- Needed: the back half of a hand-held pipette's handle, 3,000 a year. It houses the battery and carries a finger hook and the start button.
- Datum: drive axis at the handle's underside; sizes in mm.
- Front half: joint through the axis up to 84, then leaning back 0.46 per mm. Its lip, 0.95 thick, stands 1.2 past the joint, 1.15 inside the skin. Screw bosses: ±11 (heights 24, 92.5), ±12.5 (154.5, ending 38.3 behind the axis).
- Spine: 15 waist at the underside; lugs 2.4 thick, centred on the joint, are clamped between the bosses at 24.
- Charge jack: 3.5 round nose, pointing sideways through the joint at 110.9, on the right seen from the front.
- Battery: 25 x 40 x 8, leaning back 35°, one long front edge bevelled 3.5; front face's lower edge 16 behind the axis at 106. Three spring contacts, 2 apart, meet that face 18.5 behind the axis at 109.6. Changed from behind without tools, under a 27.7 x 40.2 door.
- Hook: oval root 10.2 x 4.4, seated 18 behind the axis at 86; lifts with 45 N.
- Start button: 9 x 13 at 72; its end tabs press backward at 15.8.
- Wiped with 70% ethanol.

I mould the shell in ABS with 2.1 mm walls, parted along the joint, and let everything on its back open along the pull.

- **Battery bay:** the pack leans 35°, but the bay opens straight backward, so the mould's cavity forms it without a slide. It is 25.4 mm wide at its narrowest and has 1.5 mm walls. One corner is filled to match the bevel, so a pack put in the wrong way round does not seat.
- **Hook:** 2.1 mm of skin would give its root little hold against 45 N. A collar stands out round the socket and holds the root over 5.8 mm. At its floor the socket is only 0.04 mm larger than the root.
- **Start button:** the wall is thickened inward to 15.8 mm, where the tabs stop. The 9.4 x 13.4 mm opening leaves at least 0.2 mm all round.
- **Joint:** a rebate 1.4 mm deep takes the 1.2 mm lip with 0.1 mm of play at its side.

CAD program (build123d, mm):

```python
"""Rear shell."""

import math
from functools import cache
from build123d import *

CUT, KEEP = Mode.SUBTRACT, Mode.INTERSECT
DRAFT, SHUT_OFF = 0.6, 3
CLEAR_D = 2.4
BOSS_D = 4.4
HEAD_ROOM_D = 4.4
MEDIUM_SCREW = 8
LONG_SCREW = 12
THREAD_D = 15
ROD_D = 3
ROD_Y = -12.5
WALL, LIP, DOOR_T, LEAN = 2.1, 1.15, 1.5, 35
HANDLE_ROWS = [  # height, half width, front, back, squareness in front and behind
    (-12, 14.6, -17, 18.4, 0.75, 0.65), (0, 15.5, -17.3, 19, 0.75, 0.65), (12, 16.2, -17.5, 19.5, 0.75, 0.65),
    (25, 16.7, -17.7, 19.7, 0.75, 0.65), (38, 16.8, -17.7, 19.6, 0.75, 0.65), (50, 15.9, -17.6, 19.2, 0.75, 0.65),
    (62, 14.4, -17.5, 18.8, 0.75, 0.65), (71, 13.4, -17.5, 18.7, 0.75, 0.65), (79, 13.2, -17.6, 19.3, 0.76, 0.65),
    (85, 14.5, -17.8, 20.8, 0.8, 0.66), (91, 16.5, -18.1, 23.7, 0.85, 0.73), (98, 18.7, -13.8, 28, 0.9, 0.81),
    (107, 20.8, -7, 34.2, 0.93, 0.83), (116, 22.4, -1.8, 40.5, 0.95, 0.82), (125, 23.4, 3.5, 46.6, 0.95, 0.8),
    (134, 23.8, 9.4, 52.1, 0.95, 0.78), (142, 23.7, 15.3, 54.2, 0.95, 0.76), (149, 22.4, 20.9, 52.7, 0.95, 0.72),
    (154.5, 20.2, 25.6, 49.1, 0.95, 0.7), (158, 17, 28.7, 45.2, 0.95, 0.7), (160.4, 12, 30.7, 41, 0.9, 0.7),
    (161.3, 4, 33.8, 37.2, 0.8, 0.7)]
SEAM_KNEE, SEAM_SLOPE = 84, 0.46
FACE = Plane((0, -6.5, 107), x_dir=(1, 0, 0), z_dir=(0, -math.cos(math.radians(LEAN)), math.sin(math.radians(LEAN))))
LUG_Z, LUG_T, SHELL_SCREW_X, UPPER_SCREW_Z, SHELL_SCREW_GRIP = 24, 2.4, (-11, 11), 92.5, 6
CROWN_SCREW_X, CROWN_SCREW_Y, CROWN_SCREW_Z = (-12.5, 12.5), 38.3, 154.5
HOOK_Y = 18
HOOK_Z = 86
HOOK_W = 10.2
HOOK_T = 4.4
HOOK_ROOT = 6
HOOK_FLOOR = 2
START_Z = 72
START_W = 9
START_H = 13
START_SEAT = 15.8
SOUND_X, SOUND_Z, SOUND_SLOT = (-3.5, 0, 3.5), 147.5, (0.9, 2)
BOARD_FRONT = -7
BOARD_T = 1.6
BOARD_BACK = BOARD_FRONT - BOARD_T
JACK_AT = (18.6, 14, BOARD_BACK - 4.6)
JACK_D = 3.5
JACK = FACE.from_local_coords(JACK_AT)
BATTERY_SIZE, BATTERY_V, BATTERY_FLOOR, BATTERY_KEY = (25, 40, 8), 12, -19, 3.5  # one long edge is bevelled, so that the pack fits one way only
CONTACT_X, CONTACT_V, CONTACT_PITCH = -0.5, 16.5, 2
BAY_Z = (99.5, 138.4)
TONGUE_Y = 24.8
LATCH_W = 8
LATCH_Y = 50.5
LATCH_Z = 142.6
DOOR_W = 28
DOOR_Z = (BAY_Z[0], 140)


def level(z, x=0, y=0, way=1):
    """A sketch plane that looks up or down."""
    return Plane((x, y, z), x_dir=(1, 0, 0), z_dir=(0, 0, way))


def upright(y, x=0, z=0, way=1):
    """A sketch plane that looks to the back or to the front."""
    return Plane((x, y, z), x_dir=(1, 0, 0), z_dir=(0, way, 0))


def post(plane, d, length, taper=DRAFT, mode=Mode.ADD):
    """A round boss or hole that narrows away from the plane."""
    with BuildSketch(plane) as s:
        Circle(d / 2)
    extrude(s.sketch, length, dir=plane.z_dir, taper=taper, mode=mode)


def pad(plane, w, h, length, r=0, taper=DRAFT, mode=Mode.ADD):
    """An oblong boss or pocket that narrows away from the plane."""
    with BuildPart() as p:
        with BuildSketch(plane) as s:
            Rectangle(w, h)
            if r:
                fillet(s.vertices(), r)
        extrude(amount=length)
        if taper:
            draft(p.faces().filter_by(plane, reverse=True), plane, taper)
    add(p.part, mode=mode)


def seam(z):
    """Where the shells meet at this height."""
    return max(0, (z - SEAM_KNEE) * SEAM_SLOPE)


def faired(rows):
    """Twice as many rows, on fair curves."""
    fine = [[p + (q - p) * t for p, q in zip(a, b)] for a, b in zip(rows, rows[1:]) for t in (0.25, 0.75)]
    return [rows[0], *([(a + 2 * b + c) / 4 for a, b, c in zip(*three)] for three in zip(fine, fine[1:], fine[2:])), rows[-1]]


def handle_section(z, half, front, back, mid, squareness):
    def quarter(y, full):
        corner = Edge.make_bezier((half, mid, z), (half, mid + full * (y - mid), z), (full * half, y, z), (0, y, z))
        return [corner @ (i / 5) for i in range(6)]

    right = quarter(back, squareness[1])[::-1] + quarter(front, squareness[0])[1:]
    points = right + [Vector(-v.X, v.Y, v.Z) for v in right[-2:0:-1]]
    return Wire([Edge.make_spline(points, periodic=True, parameters=list(range(len(points) + 1)))])


@cache
def handle_form(inset=0):
    """The outside of the handle, or a body that lies so far inside it."""
    rows, sections = faired(HANDLE_ROWS), []
    for i, (z, half, front, back, *squareness) in enumerate(rows):
        below, above = rows[max(i - 1, 0)], rows[min(i + 1, len(rows) - 1)]
        slopes = [(above[k] - below[k]) / (above[0] - below[0]) for k in (1, 2, 3)]
        rise = inset * math.sin(math.atan(slopes[0]))
        sizes = [v + s * rise + way * inset * math.hypot(1, s) for v, s, way in zip((half, front, back), slopes, (-1, 1, -1))]
        sections.append(handle_section(z + rise, *sizes, seam(z), squareness))
    with BuildPart() as p:
        add(Solid.make_loft(sections))
        with BuildSketch(Plane.YZ):  # draft of the floor
            lean = 30 * math.tan(math.radians(DRAFT))
            Polygon((-30, -30), (30, -30), (30, inset + lean), (0, inset + 0.01), (-30, inset + lean), align=None)
        extrude(amount=30, both=True, mode=CUT)
    return p.part


def behind_seam(shift=0):
    with BuildPart() as p:
        with BuildSketch(Plane.YZ), Locations((shift, 0)):
            Polygon((0, -40), (120, -40), (120, 200), (seam(200), 200), (0, SEAM_KNEE), align=None)
        extrude(amount=60, both=True)
    return p.part


def shell_screws():
    """For each screw: x, z, the end of the front boss, the end of the rear boss and the seat of the head."""
    upper = seam(UPPER_SCREW_Z)
    pairs = ((SHELL_SCREW_X, LUG_Z, -LUG_T / 2, LUG_T / 2, LONG_SCREW), (SHELL_SCREW_X, UPPER_SCREW_Z, upper, upper, LONG_SCREW),
             (CROWN_SCREW_X, CROWN_SCREW_Z, CROWN_SCREW_Y, CROWN_SCREW_Y, MEDIUM_SCREW))
    return [(x, z, front, end, front + length - SHELL_SCREW_GRIP) for places, z, front, end, length in pairs for x in places]


def seam_openings():
    """Ways through the seam for the spine and the charger's plug; the ejector rod's way lies wholly in the front half."""
    with BuildPart() as p:
        post(level(-1), THREAD_D + 0.1, WALL + 2, taper=0)
        with BuildSketch(level(-1)) as s:
            half, end = ROD_D / 2 + 0.3, ROD_Y - ROD_D / 2 - 0.3
            Polygon((-half, end), (half, end), (half + 0.8, 0), (-half - 0.8, 0), align=None)
            fillet(s.vertices().group_by(Axis.Y)[0], 1.7)
        extrude(amount=WALL + 2)
        pad(Plane(JACK, x_dir=(0, 1, 0), z_dir=(1, 0, 0)).offset(-1), JACK_D + 0.5, JACK_D + 0.5, 8, 1.6, taper=0)
    return p.part


def battery_bay(grow=0):
    with BuildPart() as p:
        pad(upright(10, z=sum(BAY_Z) / 2), BATTERY_SIZE[0] + 0.3 + 2 * grow, BAY_Z[1] - BAY_Z[0] + 2 * grow, 50, taper=-DRAFT)
        with BuildSketch(Plane(FACE * Pos(0, BATTERY_V - 0.2 - grow, BATTERY_FLOOR + grow) * Rot(90, 0, 0))):
            key = BATTERY_SIZE[0] / 2 - BATTERY_KEY + 0.25 + 0.4 * grow
            Polygon((-30, 0), (-30, -40), (key + 40, -40), (key, 0), align=None)
        extrude(amount=-80, mode=KEEP)
    return p.part


def tongue_window():
    with BuildPart() as p:
        pad(upright(TONGUE_Y, z=BAY_Z[0] + 0.5, way=-1), LATCH_W + 2, 4.8, 20, taper=-SHUT_OFF)
    return p.part


def door_seat(gap=0, depth=DOOR_T):
    """All that lies outside the handle's skin, down to this depth, within the door's outline."""
    with BuildPart() as p:
        pad(upright(15, z=sum(DOOR_Z) / 2), DOOR_W - 2 * gap, DOOR_Z[1] - DOOR_Z[0] - 2 * gap, 50, 2 - gap, taper=0)
        split(bisect_by=FACE.offset(BATTERY_FLOOR), keep=Keep.BOTTOM)
        add(handle_form(depth), mode=CUT)
    return p.part


def back_openings():
    """Latch notch, sound holes, screw holes, the hook's socket, and the windows for battery contacts and start button."""
    contacts = FACE.from_local_coords((CONTACT_X, CONTACT_V, BATTERY_FLOOR + 0.75))
    with BuildPart() as p:
        pad(upright(LATCH_Y - 8, z=LATCH_Z - 2.85), LATCH_W - 0.6, 5, 15, taper=-SHUT_OFF)
        pad(upright(LATCH_Y + 1.6, z=LATCH_Z), LATCH_W - 2, 2.8, 4, taper=-SHUT_OFF)  # for a fingernail over the sunk tab
        pad(upright(contacts.Y - 4, contacts.X, contacts.Z), 3 * CONTACT_PITCH + 0.6, 2.8, 8, taper=-SHUT_OFF)
        for x in SOUND_X:
            pad(upright(LATCH_Y - 1.5, x, SOUND_Z), *SOUND_SLOT, 6, taper=-SHUT_OFF)
        for x, z, _, end, seat in shell_screws():
            post(upright(end, x, z), CLEAR_D, 10, taper=-1)
            post(upright(seat, x, z), HEAD_ROOM_D, 20, taper=-1)
        pad(upright(HOOK_Y, z=HOOK_Z), HOOK_W + 0.04, HOOK_T + 0.04, 8, HOOK_T / 2, taper=-DRAFT)
        post(upright(HOOK_Y, z=HOOK_Z, way=-1), CLEAR_D, HOOK_FLOOR, taper=0)
        pad(upright(START_SEAT - 0.5, z=START_Z), START_W + 0.4, START_H + 0.4, 8, 4.2, taper=-DRAFT)
    return p.part


with BuildPart() as inside:
    add(battery_bay(1.5))
    add(tongue_window(), mode=CUT)
    pad(upright(LATCH_Y, z=LATCH_Z - 0.5), LATCH_W + 3, 5, 5, taper=0)
    for x, z, _, end, seat in shell_screws():
        post(upright(end, x, z), BOSS_D + 0.4, 10, taper=-1)
        pad(upright(seat - 1.6, x + math.copysign(3, x), z), HEAD_ROOM_D + 8.6, HEAD_ROOM_D + 2.6, 20, 3, taper=-1)
    pad(upright(HOOK_Y - HOOK_FLOOR, z=HOOK_Z), HOOK_W + 3, HOOK_T + 3, 9, 3, taper=-DRAFT)
    pad(upright(START_SEAT, z=START_Z), START_W - 2, START_H + 4, 5, 1, taper=0)
    add(handle_form(LIP), mode=KEEP)
with BuildPart() as p:
    add(handle_form())
    add(behind_seam(), mode=KEEP)
    with BuildPart(mode=CUT):  # rebate for the lip
        add(handle_form(LIP - 0.1))
        add(behind_seam(1.4), mode=CUT)
    add(handle_form(WALL), mode=CUT)
    add(inside.part)
    pad(upright(HOOK_Y + 0.6, z=HOOK_Z), HOOK_W + 2.9, HOOK_T + 2.9, HOOK_ROOT - 0.8, 3.5, taper=1)  # collar round the hook's root
    add([battery_bay(), back_openings(), seam_openings()], mode=CUT)
    add(door_seat(), mode=CUT)

result = p.part
```
